- One pole of a driverless carrier's charging point. A dock's sprung contact presses on its outer face.
- Current: 20 A at 48 V, for up to 2 h.
- Datum: the outer side of a 6 thick insulating plate that holds it. The contact's face stands 9 ahead of the datum.
- The plate's hole is 16.2 in diameter, with two flats 14.2 apart. The neighbouring pole is 44 away.
- Behind the plate a ring lug for M6, 14 across and 1.2 thick, is screwed on with a spring washer 1.5 thick and an M6 x 12 screw.
- The screw's preload must not pass through the plastic, which creeps, and tightening must not turn the contact.
- Many dockings a day, indoors.
- 600 a year.

The lug has to be clamped metal on metal, so the contact passes right through the plate. A copper head, 20 across and 9 long, faces the dock. A 16 mm neck runs 10 back, 4 beyond the plate, and the lug is screwed onto its end face. A standard circlip in a groove behind the plate holds the contact with 0.2 play, so the plastic carries no preload.

Two flats, 14 apart, are milled on the neck. They key it in the plate's hole against the torque of the screw.

The M6 x 12 screw enters 9.3 deep, and the thread is 11 deep. The hole ends 3 short of the contact face, which stays whole.

The piece is turned, grooved and tapped from copper bar. Silver plating of 5 µm keeps the resistance low, since bare copper oxidises. A 0.8 chamfer leads the dock's contact on.

CAD program (OpenSCAD, mm):

```openscad
// Charging contact. Its neck passes through the plate and takes a circlip; the cable's lug is screwed onto the neck's end, copper on copper.

$fn = 96;
eps = 0.01;

CHARGE_T = 6;
M6_PITCH = 1;
SIDES = [1, -1];

TAP_ROOM = 4;

CONTACT_D = 20;
CONTACT_L = 9;
CONTACT_NECK = 16;
CONTACT_FLATS = 14;
CONTACT_BACK = 10;
CONTACT_TAP = 11;
CONTACT_EDGE = 0.8;
CONTACT_GROOVE = CHARGE_T + 0.1;

// Rows of a shaft's end with a DIN 471 groove that begins at z.
function grooved(diameter, floor_d, z, end) = [
    [diameter, z], [floor_d, z], [floor_d, z + 1.1], [diameter, z + 1.1],
    [diameter, end - 0.8], [diameter - 1.6, end]
];

// Rows of a blind tapped hole in the top of a turned piece.
function tapped_end(d, pitch, depth, low, top) =
    let (core = d - pitch) [
        [0, low], [0, top - depth - TAP_ROOM - 0.18 * core],
        [core, top - depth - TAP_ROOM], [core, top - depth],
        [d, top - depth], [d, top]
    ];

CONTACT_OUTSIDE = concat(
    [
        [CONTACT_D - 2 * CONTACT_EDGE, -CONTACT_L],
        [CONTACT_D, -CONTACT_L + CONTACT_EDGE],
        [CONTACT_D, 0],
        [CONTACT_NECK, 0]
    ],
    grooved(CONTACT_NECK, 15.2, CONTACT_GROOVE, CONTACT_BACK)
);

// The half section of a turned piece from its (diameter, z) rows, both listed with z rising.
module half_section(outside, inside) {
    rows = concat(outside, [for (i = [len(inside) - 1 : -1 : 0]) inside[i]]);
    polygon([for (row = rows) [row[0] / 2, row[1]]]);
}

module contact() {
    difference() {
        rotate_extrude()
            half_section(CONTACT_OUTSIDE, tapped_end(6, M6_PITCH, CONTACT_TAP, -CONTACT_L, CONTACT_BACK));
        // Flats on the neck, down to the shoulder.
        for (s = SIDES)
            translate([-CONTACT_D / 2, s * (CONTACT_FLATS + CONTACT_D) / 2 - CONTACT_D / 2, 0])
                cube([CONTACT_D, CONTACT_D, CONTACT_BACK + eps]);
    }
}

contact();
```
